A stand's lift tube must slide in its mast without rattling, scraping or turning. Please design the shoe that fills the gap between them; four go into each stand, 8,000 a year.

Everything is measured from the common axis. The lift tube is 29 mm across. On its left and right sides it has grooves with floors 11.5 mm out, and in each floor a 6.2 mm hole through to the inside face, 9.8 mm out. A gas spring of 9 mm radius sits just inside. The mast's bore is 40 mm, with flats 34 mm apart left to right and 28.8 mm apart front to back. The tube is grooved front and back too, and so clears the flats there.

One shoe sits on each side and travels with the tube. Nothing may need screwing, as the mast shuts the shoes in. Side load on a pair is about 115 N. At the top of the travel two shoes also act as the stop, against 100 N. Expect rain and grit, from -30 to 80 °C.

Acetal slides on anodised aluminium without grease and does not mind water, and 8,000 a year pays for a small injection mould.

The gap is about 5 mm in the corners of the bore. Filled solid, it would sink and warp in the mould. I make a 2 mm shell that lies on the tube and carry it out to the bore with four ribs about 1.7 mm thick, 6.6 mm apart, with 0.6° of draft.

The ribs follow the bore with 0.3 mm of play a side. They run in two of its corners, and the flats keep the tube from turning.

A hollow pip, 6 mm across, drops into the tube's hole and carries the shoe along. It ends 9.9 mm from the axis, so it fills the wall and stays clear of the spring. At the top stop two pips share 100 N over about 25 mm² each, only 2 MPa in shear. The tube's wall pushes 3.8 mm from the shell, so each pip also bends: 50 N x 3.8 mm over 21 mm³ is about 9 MPa, still little for acetal. The shoe is laid on by hand, and the mast keeps it there.

CAD program (FreeCAD, mm):

```python
"""Guide shoe."""

import math

import FreeCAD as App
import Part
from FreeCAD import Vector

EDGE = 0.5
BIG = dict(d=43, floor=18.2, groove=12.6, play=0.3, bore=40, flats=(34, 34), lands=(11.6, 11.6), flutes=4, flute_step=12)
SMALL = dict(d=29, floor=11.5, groove=10.6, play=0.2, bore=25.2, flats=(19.6, 19.6), lands=(10, 10), flutes=3, flute_step=15)
MAST = dict(BIG, flats=(34, 28.8), lands=(14, 8))
WALL = 2
SHOE_RIBS = 4
RIB_STEP = 6.6
RIB_T = 2
RIB_R = 0.8
RIB_DRAFT = 0.6
SHOE_GAP = 8
SHOE_PLAY = 0.3
PIP_D = 6
PIP_L = 4.6


def bore_section(tube, grow=0):
    """The outline of what bears on the flats and corners of a bore."""
    width, height = (size + 2 * grow for size in tube["flats"])
    circle = Part.Circle(Vector(0, 0, 0), Vector(0, 0, 1), tube["bore"] / 2 + grow)
    disc = Part.Face(Part.Wire(circle.toShape()))
    rect = Part.makePlane(width, height, Vector(-width / 2, -height / 2, 0))
    return disc.common(rect).Faces[0]


def round_bar(radius, end):
    """A cylinder on the Z axis from -end to end, with its seam at -X."""
    bar = Part.makeCylinder(radius, 2 * end, Vector(0, 0, -end))
    return bar.rotated(Vector(0, 0, 0), Vector(0, 0, 1), 180)


def ribbed_shell(outline, ribs, gap):
    """One side of a moulded bush: a thin shell on the inner tube, with drafted ribs out to the outline."""
    end = (ribs - 1) * RIB_STEP / 2
    reach = BIG["d"] / 2 + 1
    tip = RIB_T / 2 - reach * math.tan(math.radians(RIB_DRAFT))
    profile = [(0, -RIB_T / 2), (reach, -tip), (reach, tip), (0, RIB_T / 2), (0, -RIB_T / 2)]
    rib = Part.Face(Part.makePolygon([Vector(x, BIG["d"], z) for x, z in profile]))
    rib = rib.extrude(Vector(0, -2 * BIG["d"], 0))
    shell = round_bar(SMALL["d"] / 2 + WALL, end)
    for i in range(ribs):
        shell = shell.fuse(rib.translated(Vector(0, 0, i * RIB_STEP - end)))

    half = Part.makeBox(BIG["d"], 2 * BIG["d"], BIG["d"], Vector(gap, -BIG["d"], -BIG["d"] / 2))
    shell = shell.common(half).removeSplitter()
    roots = [edge for edge in shell.Edges if isinstance(edge.Curve, Part.Ellipse)]
    shell = shell.makeFillet(RIB_R, roots)

    bore = round_bar(SMALL["d"] / 2, BIG["d"])
    envelope = outline.translated(Vector(0, 0, -2 * end)).extrude(Vector(0, 0, 4 * end))
    return shell.cut(bore).common(envelope)


shoe = ribbed_shell(bore_section(MAST, -SHOE_PLAY), SHOE_RIBS, SHOE_GAP)

pip_base = Vector(SMALL["d"] / 2 + EDGE, 0, 0)
pip_axis = Vector(-1, 0, 0)
pip_draft = (PIP_L + EDGE) * math.tan(math.radians(RIB_DRAFT))
pip = Part.makeCone(PIP_D / 2, PIP_D / 2 - pip_draft, PIP_L + EDGE, pip_base, pip_axis)
pip_hole = Part.makeCone(PIP_D / 2 - WALL, PIP_D / 2 - WALL + pip_draft, PIP_L + EDGE, pip_base, pip_axis)

result = shoe.fuse(pip.cut(pip_hole)).removeSplitter()
Part.show(result)
```
